- Job: the upright wall behind the tanks of a floor scrubber robot. It ties two side frames together and carries the lid's hinges and two suction ports.
- Datum: x from the centreline, z from the floor. Front face at y 128.
- Side frames: inner faces at x ±190. A shelf ends below at z 321.
- Ports: 25 mm bore at x ±60, z 632. Behind each is an elbow with two M4 screws, 26 mm to either side. In front, a 42 mm foam seal is glued on.
- Hinges: on the rear face, M4 screws at x ±101 and ±123, z 667. Each holds 1.2 N m.
- Console supports join the rear face at z 652 to 655, x ±141 to ±166.
- Keep clear: handle parts move beyond x ±174 above z 640, and beyond ±168 above z 657.
- Damp air and detergent. 2,500 a year.

Everything here is fixed to one plane, so a flat plate does the whole job. I laser-cut it from 3.04 mm mild steel, and it is powder coated with the welded frame.

It fills the width between the side frames, 380 mm, and rises from the shelf to z 676, just past the hinge screws. Two tenons on each edge, at z 335 to 355 and 570 to 600, pass through the side frames. They set height and squareness before welding.

The upper corners step in twice. At z 638 the plate narrows to x ±168, which clears the moving handle parts but still backs the console supports out to ±166. At z 657 it narrows to ±160, 8 mm inside the next limit.

The elbow and hinge screws are tapped straight into the plate. At 0.7 mm pitch, 3.04 mm gives four turns, enough for 1.2 N m hinges, and no loose nuts are needed behind the tanks. The ports are plain 25 mm holes with flat steel all round for the seals.

CAD program (CadQuery, mm):

```python
"""Column bulkhead."""

import cadquery as cq

SIDES = (1, -1)
PLATE = 3.04
SHELF_Z = 318
SHELF_TOP = SHELF_Z + PLATE
FRAME_X = 190                       # inner face of the side frames
FRAME_OUT = FRAME_X + PLATE
COLUMN_Y = 128
COLUMN_TENONS = [(335, 355), (570, 600)]
HINGE_X = 112
PORT_X = 60
PORT_Z = 632
ELBOW_PITCH = 52


def both(points):
    """A half outline with u >= 0, completed by its mirror image."""
    return [*points, *((-u, v) for u, v in reversed(points) if u)]


ELBOW_SCREWS = [(s * PORT_X + a * ELBOW_PITCH / 2, PORT_Z) for s in SIDES for a in SIDES]
HINGE_SCREWS = [(s * HINGE_X + a * 11, 667) for s in SIDES for a in SIDES]

bulkhead = (
    cq.Workplane("XZ", origin=(0, COLUMN_Y, 0))
    .polyline(both([(FRAME_X, SHELF_TOP), (FRAME_X, 638), (168, 638), (168, 657), (160, 657), (160, 676)]))
    .close()
    .extrude(-PLATE)
    .edges(cq.selectors.BoxSelector((-169, COLUMN_Y - 1, 637), (169, COLUMN_Y + PLATE + 1, 639)))
    .fillet(3)
)

for z0, z1 in COLUMN_TENONS:
    tenon = cq.Workplane("XY").box(2 * FRAME_OUT, PLATE, z1 - z0, centered=(True, False, False))
    bulkhead = bulkhead.union(tenon.translate((0, COLUMN_Y, z0)))

result = (
    bulkhead
    .pushPoints([(s * PORT_X, PORT_Z) for s in SIDES])
    .hole(25)
    .pushPoints(ELBOW_SCREWS + HINGE_SCREWS)
    .hole(4)
)
```
